A lip seal of 15 x 24 x 5 mm keeps oil out of a motor, and its lip needs a running track on a stainless shaft that is too soft for it. The shaft measures 11.990 to 11.995 mm and ends in a 15 mm shoulder; counted from that shoulder, the lip touches at 3.6 mm and the shim of a face seal rests on the track's far end at 7.3 mm with 25 N. The track turns with the shaft at up to 10,080 rpm, no oil may creep beneath it, the seal (14.6 mm inside when free) is pushed on over it afterwards, and 1,500 are needed a year.

At 10,080 rpm the lip rubs at π × 0.015 × 168 = 7.9 m/s, so the track must be hard and smooth. Stainless 420 can be hardened, here to 52 HRC, and stands up to damp oil. The sleeve is turned from bar, hardened, then ground in the bore and plunge-ground on the track, which leaves no spiral to pump oil.

The bore is 12.02 mm, 0.025 to 0.030 mm over the shaft. Retaining compound fills that gap, holds the sleeve and seals under it; a press fit would have to be forced along the ground shaft. The wall is 1.5 mm.

The length of 7.3 mm fills the space from shoulder to shim, so the face seal's spring has a firm stop. The front end starts at 14.2 mm, less than the free lip, and rises to 15 mm over 1 mm, so the lip climbs without folding. A 0.3 mm chamfer in the rear bore leads the sleeve onto the shaft.

The model, in build123d:

```python
"""Seal sleeve. Its ramp leads the lip on. The ramp's end, where the shim rests, is z = 0; the shaft's shoulder is at z = 7.3."""

import math
from build123d import *

EDGE = 0.3  # broken edges
CLIP_AT = -6.5
CLIP_T = 1.2
WASHER_T = 1
WASHER_AT = CLIP_AT + CLIP_T
CUP_AT = WASHER_AT + WASHER_T
CUP_BACK = 0.8
SEAT_L = 4.7
HEAD_AT = CUP_AT + CUP_BACK + SEAT_L
HEAD_L = 11
SHIM_T = 1
LIP_AT = 15.5
LIP_W = 5
WEB_AT = LIP_AT + LIP_W
TRACK_AT = HEAD_AT + HEAD_L + SHIM_T
TRACK_D, TRACK_L = 15, WEB_AT - TRACK_AT  # the lip runs on this hardened sleeve
TRACK_BORE, TRACK_RAMP, TRACK_NOSE_D = 12.02, 1, 14.2  # retaining compound fills the gap and seals it


def outline(*corners):
    """(diameter, z) points through the corners; a third number chamfers that corner."""
    points = []
    for k, (d, z, *chamfer_size) in enumerate(corners):
        if not chamfer_size:
            points.append((d, z))
            continue
        for other in (corners[k - 1], corners[(k + 1) % len(corners)]):
            share = chamfer_size[0] / math.hypot((other[0] - d) / 2, other[1] - z)
            points.append((d + (other[0] - d) * share, z + (other[1] - z) * share))
    return points


def section(*corners):
    """Half section through (diameter, z) corners, to revolve about z."""
    with BuildSketch(Plane.XZ) as half:
        Polygon(*[(d / 2, z) for d, z in outline(*corners)], align=None)
    return half.sketch


with BuildPart() as sleeve:
    revolve(section((TRACK_BORE, 0), (TRACK_NOSE_D, 0), (TRACK_D, TRACK_RAMP), (TRACK_D, TRACK_L), (TRACK_BORE, TRACK_L, EDGE)), Axis.Z)

result = sleeve.part
```
